On the back of a square steel post, 63.5 mm wide with a 3 mm wall and 8 mm corner radii, a bracket holds the upper pin of a tilting cylinder, which pushes it up with as much as 4.7 kN and pulls it down with 4.4. The pin lies 68 mm out from the post's face; the bracket is 59.5 mm wide, and its foot reaches from 8 below the pin to 92 above it, and has 11 mm holes at 52 and 78 above the pin, 16 to each side of the middle. The post can't take its screws, so a seat for the bracket is wanted: 120 a year, for indoor machines, with the bracket removable.

A 3 mm wall gives an M10 screw two turns of thread, so the seat has to supply the thread. I use 12.7 mm S235 plate, laser-cut and tapped in a jig, and weld it to the post.

The upward push is the harder case. The pin then stands 55.5 mm out from the pad, so 4.7 kN tips the bracket about its top edge with 261 N m. The lower pair of screws, 40 mm from that edge, takes about 2.9 kN each, which M10 carries with ease.

The pad is 60 × 110 mm, a little more than the bracket's foot, so the bracket seats fully. Its long edges lie 1.75 mm inside the post's sides, above the rounded corners, where the weld fills a natural groove. The length spreads the tipping over the thin wall.

The model, in FreeCAD:

```python
"""Eye pad: x across the post, y up from the pad's lower edge, 11 below the pin, and z from the bracket's side toward the post.

TILT_TOP and PAD_Z are the heights of the pin and of that edge above the joint that the cylinder tilts.
"""

import FreeCAD as App
import Part
from FreeCAD import Vector

T13 = 12.7
TILT_TOP = 609
CLEVIS_IN = 60
PAD_Z, PAD_H, EYE_SCREWS = TILT_TOP - 11, 110, [(y, z) for y in (-16, 16) for z in (52, 78)]

part = Part.makeBox(CLEVIS_IN, PAD_H, T13, Vector(-CLEVIS_IN / 2, 0, 0))
part = part.makeFillet(3, [e for e in part.Edges if e.BoundBox.ZLength > T13 / 2])

holes = [Part.makeCylinder(10 / 2, T13, Vector(y, z + TILT_TOP - PAD_Z, 0)) for y, z in EYE_SCREWS]

result = part.cut(holes)
Part.show(result)
```
